Job: take the torque of a servo's first wheel and drive the second one, turning freely on a fixed steel pin 1.99 mm across.

All heights are from the thrust face under the gear. The part may use 0 to 2.8 mm, where the next gear on the pin begins, and needs a little float.

- First wheel: a steel disc 0.9 mm thick with a 3.00 mm bore, to be pressed on from below until its upper face is at 1.05 mm.
- Driven wheel: 48 teeth, module 0.3, 25 degrees, profile shift -0.3, axis 9 mm away, teeth from 1.3 to 2.6 mm.

It runs at up to 4,000 rpm in both directions, greased. At stall it passes on 73 mN m and presses on the pin with 38 N. Play on the pin costs accuracy in two fine meshes, so hold it near 0.03 mm after assembly. We need 3,000 a year.

The mesh needs 2 x 9 / 0.3 - 48 = 12 teeth. Shifting the profile out by 0.3 matches the wheel and raises the root to 3.03 mm, which leaves 0.5 mm of steel over the bore. That is thin, so the part is case-hardened 16MnCr5: turned, reamed, hobbed, hardened, and ground on its seat.

The seat below the teeth is 3.02 mm across and 1.0 mm long, 0.02 mm tight in the wheel. It lies just inside the root, so the hob can run out over it.

Pressing on the wheel squeezes this thin seat and would close the bore by about 0.014 mm, half of the running play. So the bore is 2.02 mm only under the teeth and 2.07 mm in the seat. The 1.6 mm that bears on the pin sees about 38 / (1.6 x 1.99) = 12 MPa at stall.

Teeth 1.7 mm wide make the whole 2.7 mm high, with 0.1 mm of float.

The model, in build123d:

```python
"""First pinion. It runs on the bore under its teeth; under the thin seat, which the wheel squeezes, the bore is relieved.
z = 0 is the underside of the teeth, 1.05 mm above the thrust face."""

from math import acos, cos, pi, radians, sin, tan
from build123d import *

DOWN = (Align.CENTER, Align.CENTER, Align.MAX)
STAGES = [(0.3, 10, 50, 0.03), (0.3, 12, 48, 0.02), (0.4, 10, 35, 0.01), (0.5, 10, 34, 0.01)]
PRESSURE_ANGLE, SHIFT, TIP_CUT = 25, 0.3, 0.15
PRESS = 0.02
RUN = 0.03
PIN_D = 1.99
BORE_LEAD_IN = 0.1
FIRST_SEAT_D = 3
FIRST_SEAT_L = 1
FIRST_SEAT_BORE = 2.07
FIRST_PINION_W = 1.7


def tip_diameter(module, teeth, shift):
    return module * (teeth + 2 + 2 * shift - 2 * TIP_CUT * (shift > 0))


def toothed(module, teeth, shift, backlash):
    """An involute gear's face, with a tooth on +x."""
    a, pitch_r = radians(PRESSURE_ANGLE), module * teeth / 2
    base_r = pitch_r * cos(a)
    tip_r = tip_diameter(module, teeth, shift) / 2
    root_r = pitch_r + module * (shift - 1.25)
    low_r = max(base_r, root_r)

    def half_tooth(r):
        b = acos(min(base_r / r, 1))
        return (module * (pi / 2 + 2 * shift * tan(a)) - backlash) / (2 * pitch_r) + tan(a) - a - tan(b) + b

    def at(r, turn):
        return r * cos(turn), r * sin(turn)

    flank, step = [low_r + (tip_r - low_r) * (k / 4) ** 1.5 for k in range(5)], 2 * pi / teeth
    with BuildLine() as tooth:
        for side in (-1, 1):
            for radii in (flank[:3], flank[2:]):
                ThreePointArc(*[at(r, side * half_tooth(r)) for r in radii])
            if low_r > root_r:
                Line(at(root_r, side * half_tooth(low_r)), at(low_r, side * half_tooth(low_r)))
        ThreePointArc(*[at(tip_r, side * half_tooth(tip_r)) for side in (-1, 0, 1)])
        ThreePointArc(*[at(root_r, turn) for turn in (half_tooth(low_r), step / 2, step - half_tooth(low_r))])
    with BuildSketch() as sketch:
        make_face([edge.rotate(Axis.Z, 360 * k / teeth) for k in range(teeth) for edge in tooth.edges()])
    return sketch.sketch


def pinion_face(stage):
    return toothed(STAGES[stage][0], STAGES[stage][1], SHIFT, STAGES[stage][3])


stage = 1
width = FIRST_PINION_W
seat_d = FIRST_SEAT_D
seat_l = FIRST_SEAT_L
bore = PIN_D + RUN
seat_bore = FIRST_SEAT_BORE

with BuildPart() as pinion:
    extrude(pinion_face(stage), width)
    Cylinder((seat_d + PRESS) / 2, seat_l, align=DOWN)
    chamfer(pinion.edges().group_by(Axis.Z)[0], BORE_LEAD_IN)
    for end, diameter, depth in ((Location((0, 0, width)), bore, width), (Location((0, 0, -seat_l), (180, 0, 0)), seat_bore, seat_l)):
        with Locations(end):
            CounterSinkHole(diameter / 2, diameter / 2 + BORE_LEAD_IN, depth, counter_sink_angle=90)

result = pinion.part
```
